- The driven half of a cat toy's rolling barrel, in clear plastic.
- Datum: barrel centre, z toward this end.
- Drive: a 10-tooth acetal gear, module 0.4, 20 degrees, shift +0.4, stands 9.6 mm off the axis from z = 13.4 to 16.6. It turns inside this part, which takes up to 35 mN m and runs at about 455 rpm.
- Fixed journal: 9.5 mm across, z = 19.3 to 22.4, with a thrust face at 19.3; 0.2 mm of end play. Behind it stands a fixed turret, 22 mm across.
- A fixed brim, 18.2 mm in radius, ends at z = 13.6. Four screw heads stand on it, from 14.1 to 17.4 mm off the axis, up to z = 15.0. A frame passes at z = 22.6.
- Tread: needs a barrel surface of 24.8 mm radius in the middle, 15.9 mm at z = 20; its lip opening is 29 mm.
- Joining ring at z = 0: 45.7 mm across, reaching z = 4.4; three 9 mm barbs catching at z = 2.7; six lugs 3 mm wide, to z = 1.4.
- 300,000 a year.

Gear and bearing must run true to each other, so both are moulded into the shell by one core. That also saves a separate ring gear. MABS, the clear grade of ABS, serves: at stall the mesh carries 35 / 11.6 = 3.0 N.

A 9.6 mm centre distance and a 10-tooth gear call for 58 internal teeth. They are 2.9 mm wide, from z = 14.2 to 17.1, in a collar of 13.6 mm radius that clears the brim by 0.6 mm and the screw heads by 0.5 mm. The bearing is 9.65 mm across and 2.3 mm long, and its inner face at z = 19.5 leaves the end play.

The dome's wall is 2.0 mm, stout enough to carry the gear. The end face stands at z = 21, just inside the tread's lip, which closes on its 29.1 mm edge.

At the rim, three windows catch the joining ring's barbs. They are shaped so that the mould halves meet inside them, without slides. Six notches take its lugs.

The model, in CadQuery:

```python
"""Ring gear shell."""

import math
import cadquery as cq

DRAFT = 0.5
LEAD_IN = 0.3
BLEND_R = 0.35  # in the inside corners of mouldings
RUNNING_GAP = 0.1  # between the joining ring's lugs and the floors of their notches
BARREL_R = 27
BARREL_END = 21.5
BARREL_END_R = 17.5
CROWN_R = (BARREL_END**2 + (BARREL_R - BARREL_END_R) ** 2) / (2 * (BARREL_R - BARREL_END_R))
LIP_R = 14.5
FACE = 21  # the clear end faces lie just inside the tread's lips
TREAD_DEPTH = 2.2
GEARED_DEPTH = 4.2
SHELL_END = 20
RIM_R, CATCH_Z, BARB_WINDOW_END = 23, 2.6, 11
KEYS = 6
KEY_W = 3
KEY_L = 2.8
SNAP_RING_HALF = 4.4
RING_BARBS = 3
RING_BARB_W = 9
END_WALL_Z = 19.5
COLLAR_END = 21.8
MODULE, PRESSURE_ANGLE, SHIFT, BACKLASH = 0.4, 20, 0.4, 0.05
RING_TEETH = 58
RING_TIP_R = 11.34
RING_Z, RING_W, RING_OUTER_R, RING_GAP = 14.2, 2.9, 13.6, 0.075  # RING_GAP: on the radius of the bearing, which has a grease for plastics and runs at 0.23 m/s
JOURNAL_R = 4.75
HUB_R = 5.9


def barrel_r(z, depth=0):
    """Radius at z of the surface that lies this deep under the crests of the tread's ribs."""
    return math.sqrt((CROWN_R - depth) ** 2 - z**2) - (CROWN_R - BARREL_R)


def polar(r, angle):
    return (r * math.cos(math.radians(angle)), r * math.sin(math.radians(angle)))


def gear_outline(teeth, shift, root_r, tip_r, thinning, z):
    """Involute teeth, the first on +y."""
    pitch_r, alpha = MODULE * teeth / 2, math.radians(PRESSURE_ANGLE)
    base_r = pitch_r * math.cos(alpha)
    thickness = MODULE * (math.pi / 2 + 2 * shift * math.tan(alpha)) - thinning

    def half_angle(r):
        roll = math.acos(min(base_r / r, 1))
        return math.degrees(thickness / (2 * pitch_r) + math.tan(alpha) - alpha - math.tan(roll) + roll)

    radii = [root_r + (tip_r - root_r) * k / 4 for k in range(5)]
    outline = cq.Workplane("XY", origin=(0, 0, z))
    for k in range(teeth):
        middle = 90 + 360 * k / teeth
        rising = [polar(r, middle - half_angle(r)) for r in radii]
        falling = [polar(r, middle + half_angle(r)) for r in reversed(radii)]
        outline = (
            outline.spline(rising)
            .threePointArc(polar(tip_r, middle), falling[0])
            .spline(falling)
            .threePointArc(polar(root_r, middle + 180 / teeth), polar(root_r, middle + 360 / teeth - half_angle(root_r)))
        )
    return outline.close()


def rim_notches():
    """Notches in a shell's rim, which the lugs of the snap ring fill."""
    return (
        cq.Workplane("XY")
        .polarArray(RIM_R + 0.7, 180 / KEYS, 360, KEYS)
        .rect(5, KEY_W + 0.4)
        .extrude(KEY_L / 2 + RUNNING_GAP, taper=4)
    )


def barb_windows(outer):
    """The outer or the inner part of a shell's windows for the snap ring. They run so far up the dome that the mould's halves meet in them, on a cone."""
    cone = (
        cq.Workplane("XZ")
        .moveTo(0, CATCH_Z)
        .lineTo(RIM_R - 0.05, CATCH_Z)
        .lineTo(barrel_r(BARB_WINDOW_END, TREAD_DEPTH) + 0.05, BARB_WINDOW_END)
        .lineTo(0, BARB_WINDOW_END)
        .close()
        .revolve(360, (0, 0, 0), (0, 1, 0))
    )
    windows = (
        cq.Workplane("XY", origin=(0, 0, CATCH_Z))
        .polarArray(RIM_R - 1, 0, 360, RING_BARBS)
        .rect(8, RING_BARB_W + 0.4)
        .extrude(BARB_WINDOW_END - CATCH_Z, taper=-DRAFT if outer else DRAFT)
    )
    return windows.cut(cone) if outer else windows.intersect(cone)


seat_z = SNAP_RING_HALF + 0.4
bore_r, face_r, teeth_end, floor_z = JOURNAL_R + RING_GAP, LIP_R + 0.04, RING_Z + RING_W, SHELL_END - 1.8
blends = [(face_r, SHELL_END), (HUB_R, FACE), (RING_OUTER_R + 0.1, floor_z)]  # radius and z of the rounded corners

# Half of the barrel, from its rim at z = 0
shell = (
    cq.Workplane("XZ")
    .moveTo(RIM_R + 0.4, 0)
    .lineTo(barrel_r(0, TREAD_DEPTH), 0)
    .radiusArc((barrel_r(SHELL_END, TREAD_DEPTH), SHELL_END), TREAD_DEPTH - CROWN_R)
    # The bearing end, from outside to inside
    .lineTo(face_r, SHELL_END)
    .lineTo(face_r, FACE)
    .lineTo(HUB_R, FACE)
    .lineTo(HUB_R, COLLAR_END)
    .lineTo(bore_r, COLLAR_END)
    .lineTo(bore_r, END_WALL_Z + LEAD_IN)
    .lineTo(bore_r + LEAD_IN, END_WALL_Z)
    .lineTo(RING_TIP_R - 0.12, END_WALL_Z)
    .lineTo(RING_TIP_R - 0.02, teeth_end)
    .lineTo(RING_TIP_R - 0.02, RING_Z)
    .lineTo(RING_OUTER_R, RING_Z)
    .lineTo(RING_OUTER_R + 0.1, floor_z)
    .lineTo(barrel_r(floor_z, GEARED_DEPTH), floor_z)
    # The inside of the barrel and the seat of the snap ring
    .radiusArc((barrel_r(seat_z + 1.5, GEARED_DEPTH), seat_z + 1.5), CROWN_R - GEARED_DEPTH)
    .lineTo(RIM_R - 0.02, seat_z)
    .lineTo(RIM_R + 0.04, 0.6)
    .close()
    .revolve(360, (0, 0, 0), (0, 1, 0))
    .edges("%CIRCLE")
    .filter(lambda e: any(math.dist((e.radius(), e.Center().z), corner) < 0.01 for corner in blends))
    .fillet(BLEND_R)
)
shell = shell.cut(rim_notches()).cut(barb_windows(outer=True)).cut(barb_windows(outer=False))

# The gaps of an internal gear are the teeth of an external one
gaps = gear_outline(RING_TEETH, SHIFT, RING_TIP_R, MODULE * (RING_TEETH / 2 + SHIFT + 1.25), -1.5 * BACKLASH, RING_Z).extrude(RING_W)

result = shell.cut(gaps)
```
